Base plate of a cargo drone's body. Four hollow arm roots, 80 mm wide, lie on it along the diagonals; leg flanges bolt below. Positions in mm from the centre, x left, y rearward.
- 24 post spigots, 6.96 diameter, 2.7 long, at 120, 170 and 226 along each diagonal, 28 to either side; each brings 1.5 kN in the plate's plane.
- M4 screws: (±45, ±230), (±148, ±40).
- M3 screws: (±46, ±46), (±168.7, 0), (±123.5, 202.7), (±112.9, −213.3), (±22, 117.5), (±22, 150.5).
- Walls 2 thick at x ±160 and y ±190, with 30 mm tabs 70 either side of their middles.
- Battery sockets 40 × 22 at (±22, 134), left-hand corners cut by 5.
- Grommets for 20 mm holes in 3 mm panel: (±16, 172).
- Dampers for 8 mm holes: (±36, −117), (±36, −169).
- Aerial thread 6.35: (0, −92).
- Cover's inside: 410 × 515, waist 360 over the middle 170, corners cut at 45°, 243 from the centre.
- Low mass; 100 a year.

Everything meets this part on two flat faces, so it is a flat plate, laser-cut from 7075 and anodised. No forming tool is needed for 100 a year.

The grommets ask for 3 mm, which also keeps the 2.7 mm spigots below the outer face. A post then bears with 1500 / (7 × 2.7) = 79 MPa, low for this alloy. A laser hole is too loose to share load among six posts, so the 24 spigot holes are reamed to 7 mm in a jig.

The outline is 400 × 510 mm, drawn in to 356 at the waist to follow the cover. Between each arm's rows of posts a 112 × 34 mm window saves mass; the arm root covers it, and 7.5 mm of metal remains beside the post holes. Wall slots have 0.2 mm of play. The socket openings keep the two cut corners, so a socket can't be fitted the wrong way round.

The part in CadQuery (millimetres):

```python
"""Lower plate."""

import math
import cadquery as cq

CLEAR = {3: 3.4, 4: 4.5, 5: 5.5}  # ISO 273, medium
PLATE_T = 3
WALL_T = 2
TAB_PLAY = 0.2


def polar(radius, angle):
    return radius * math.cos(math.radians(angle)), radius * math.sin(math.radians(angle))


def quartered(*points):
    return [(sx * x, sy * y) for x, y in points for sx in ((1, -1) if x else (1,)) for sy in ((1, -1) if y else (1,))]


ARM_ANGLES = (45, 135, 225, 315)
ARM_Z = 800
STUB_H = 50
STUB_ROOT = 102  # from the centre to the arm root's inner end
POST_D = 9
SPIGOT_D = 7
POST_V, POST_MID, POST_STEP = 28, 170, 56
POST_ROWS = (STUB_ROOT + 2 * POST_D, POST_MID, POST_MID + POST_STEP)  # the first row's centres stand two post diameters from the root's inner end
POSTS = [(u, s * POST_V) for u in POST_ROWS for s in (1, -1)]
DECK_Z = ARM_Z - STUB_H / 2
PLATE_NOSE, PLATE_CORNER, PLATE_SIDE, PLATE_WAIST, PLATE_R = 255, 240, 200, 178, 8
SIDE_WALL_X = 160
END_WALL_Y = 190
WALL_TAB = 30
WALL_TABS = (-70, 70)
SPACER_M = 4
SPACERS = quartered((45, 230), (148, 40))
ROOT_WINDOW = (112, 34, 12)  # between the rows of posts, where the stub closes it
GROMMET_HOLE = 20
GROMMETS = [(x, 172) for x in (-16, 16)]  # for the payload's leads
TRAY_Y = -143
DAMPER_PITCH = (72, 52)
DAMPER_NECK = 8
DAMPERS = [(x, TRAY_Y + y) for x, y in quartered((DAMPER_PITCH[0] / 2, DAMPER_PITCH[1] / 2))]
BLOCK_M = 3
BLOCK_H = 10
BLOCK_REACH = 12
BLOCK_V = (56, -56, 71, -71)  # beside each arm; rear and front differ, so the canopy screws on one way only
BOARD_M = 3
BOARD_SCREWS = quartered((46, 46))
INLETS = [(x, 134) for x in (-22, 22)]
INLET_EAR = 16.5
INLET_BODY = (40, 22)
INLET_KEY = 5
INLET_PLAY = 0.3
AERIAL_AT = (0, -92)
JACK_HOLE = 6.5
CANOPY_Z = 770
CANOPY_WALL = 1.8
CANOPY_DRAFT = 3
CANOPY_CORNER = 245
WAIST_X = 183
WAIST_Y = 85


def turned(point, angle):
    (x, y), (c, s) = point, polar(1, angle)
    return x * c - y * s, x * s + y * c


def on_arms(points):
    return [turned(point, a) for a in ARM_ANGLES for point in points]


def canopy_blocks():
    """Where the six blocks stand on the lower plate."""
    inside = (DECK_Z + BLOCK_H / 2 - CANOPY_Z) * math.tan(math.radians(CANOPY_DRAFT)) + CANOPY_WALL / polar(1, CANOPY_DRAFT)[0] + BLOCK_REACH
    return [*quartered((WAIST_X - inside, 0)),
            *[turned((CANOPY_CORNER - inside, v), a) for a, v in zip(ARM_ANGLES, BLOCK_V)]]


def plate_outline():
    """The outline, the seats of the posts, the windows between them, the M4 holes and the slots for the walls."""
    diagonal = PLATE_CORNER * math.sqrt(2)
    quarter = [(PLATE_WAIST, WAIST_Y + 3), (PLATE_SIDE, WAIST_Y + 36),
               (PLATE_SIDE, diagonal - PLATE_SIDE), (diagonal - PLATE_NOSE, PLATE_NOSE)]
    half = [(x, -y) for x, y in quarter[::-1]] + quarter
    plate = (
        cq.Workplane("XY")
        .polyline(half + [(-x, -y) for x, y in half]).close()
        .extrude(PLATE_T)
        .edges("|Z").fillet(PLATE_R)
    )
    length, width, radius = ROOT_WINDOW
    window = (
        cq.Workplane("XY", origin=(POST_MID, 0, 0))
        .rect(length, width)
        .extrude(PLATE_T)
        .edges("|Z").fillet(radius)
    )
    for a in ARM_ANGLES:
        plate = plate.cut(window.rotate((0, 0, 0), (0, 0, 1), a))
    slot = (WALL_TAB + TAB_PLAY, WALL_T + TAB_PLAY)
    return (
        plate.faces(">Z").workplane(origin=(0, 0, PLATE_T))
        .pushPoints(on_arms(POSTS)).hole(SPIGOT_D)
        .pushPoints(SPACERS).hole(CLEAR[SPACER_M])
        .pushPoints([(s * SIDE_WALL_X, y) for s in (1, -1) for y in WALL_TABS])
        .rect(slot[1], slot[0]).cutBlind(-PLATE_T)
        .pushPoints([(x, s * END_WALL_Y) for s in (1, -1) for x in WALL_TABS])
        .rect(*slot).cutBlind(-PLATE_T)
    )


INLET_SCREWS = [(x, y + s * INLET_EAR) for x, y in INLETS for s in (1, -1)]


def inlet_opening(play=0):
    """Two cut corners key the socket."""
    return (
        cq.Workplane("XY")
        .rect(INLET_BODY[0] + play, INLET_BODY[1] + play)
        .extrude(PLATE_T)
        .edges("|Z and >X").chamfer(INLET_KEY)
    )


plate = (
    plate_outline()
    .faces(">Z").workplane(origin=(0, 0, PLATE_T))
    .pushPoints(GROMMETS).hole(GROMMET_HOLE)
    .pushPoints(DAMPERS).hole(DAMPER_NECK)
    .pushPoints(canopy_blocks()).hole(CLEAR[BLOCK_M])
    .pushPoints(BOARD_SCREWS + INLET_SCREWS).hole(CLEAR[BOARD_M])
    .pushPoints([AERIAL_AT]).hole(JACK_HOLE)
)
opening = inlet_opening(INLET_PLAY)
for x, y in INLETS:
    plate = plate.cut(opening.translate((x, y, 0)))

result = plate
```
